- Lower side cover of a pedestal, on the side that faces a wafer prober. Cables from the prober enter through it.
- Datum: y = 0 at the pedestal's end, z = 0 on the floor.
- Neighbours: corner covers end at y 151.4 and 1348.6. The panels above begin at z 436.6. The skirt ends at z 100.
- Frames behind have M5 nuts at y 167, 754 and 1333, each at z 137 and 405.
- Two cable ducts, 174 mm wide, are screwed on outside, centred at y 342 and 1118. They are held by M5 at z 170 and 340, with their outer face 22 mm from the panel.
- Plugs up to 90 × 45 mm must pass into the pedestal behind each duct.
- Load: light knocks and the pull of the cables.
- Needed: 60 a year.

This is a flat cover with two cable entries. It measures 1196 × 336 mm, which leaves 0.6 mm to the corner covers and to the panels above. Six 5.5 mm holes match the frames, and the middle pair stops the long sheet from drumming.

Behind each duct is an opening of 110 × 60 mm with 15 mm corners. It passes the plug and leaves room for a rubber lining. It sits at z = 255, midway between the duct's two screws, so the duct hides it.

The ducts' screws need threads that stand off the sheet. Four 7.1 mm holes take M5 clinch standoffs, which carry each duct's outer face.

Sheet of 1.52 mm is enough, as the frames carry the panel. It needs laser cutting only, with no bends, and then powder coat. Bare seats under the screws earth it.

CAD program (build123d, mm):

```python
"""Left side panel."""

from build123d import *

SKIN = 1.52
CLEAR = {3: 3.4, 4: 4.5, 5: 5.5, 6: 6.6, 8: 9, 10: 11, 12: 13.5, 16: 17.5, 20: 22}  # ISO 273 clearance holes
STANDOFF_HOLE = 7.1
LENGTH = 1500
SKIRT_Z = 100
SPLIT_Z = 436
CORNER_Y = 152
DUCT_YS = (342, 1118)
BOX_Y = 880
LOW_Z, TOP_Z = 137, 707
EDGE_Y, EDGE_ZS = 167, (LOW_Z, 405, 467, TOP_Z)
DECK_FRAME_Y, DECK_FLANGE = 142, 32  # the middle frame's face lies 142 short of BOX_Y; its nuts sit halfway across its 32 flange
MID_Y = BOX_Y - DECK_FRAME_Y + DECK_FLANGE / 2
DUCT_SCREW_ZS = (170, 340)
WAY_W, WAY_H, WAY_R, WAY_Z = 110, 60, 15, sum(DUCT_SCREW_ZS) / 2  # for the prober's cables, behind each duct cover
UP = (0, 0, 1)
UNDER = (Align.CENTER, Align.CENTER, Align.MAX)


def row(way, points):
    """Places whose z points that way."""
    return [Plane(origin=p, z_dir=way).location for p in points]


def level(z, points, way=UP):
    return row(way, [(x, y, z) for x, y in points])


def holes(places, d, depth):
    with Locations(*places):
        Cylinder(d / 2, depth, align=UNDER, mode=Mode.SUBTRACT)


def window(plane, at, w, h, radius):
    with BuildSketch(plane) as s:
        with Locations(at):
            RectangleRounded(w, h, radius)
    return s.sketch


DUCT_SCREWS = [(y, z) for y in DUCT_YS for z in DUCT_SCREW_ZS]
LOWER_SIDE_SCREWS = [(y, z) for y in (EDGE_Y, LENGTH - EDGE_Y, MID_Y) for z in EDGE_ZS[:2]]


def flat_panel(us, zs, screws):
    """A panel that lies in XY, with y as the height above the floor."""
    extrude(window(Plane.XY, (sum(us) / 2, sum(zs) / 2), us[1] - us[0], zs[1] - zs[0], 1), SKIN)
    holes(level(SKIN, screws), CLEAR[5], SKIN)


def make_right_side_panel():
    with BuildPart() as p:
        flat_panel((CORNER_Y, LENGTH - CORNER_Y), (SKIRT_Z, SPLIT_Z), LOWER_SIDE_SCREWS)
    return p.part


with BuildPart() as p:
    add(make_right_side_panel())
    holes(level(SKIN, DUCT_SCREWS), STANDOFF_HOLE, SKIN)
    for y in DUCT_YS:
        extrude(window(Plane.XY, (y, WAY_Z), WAY_W, WAY_H, WAY_R), SKIN, mode=Mode.SUBTRACT)

result = p.part
```
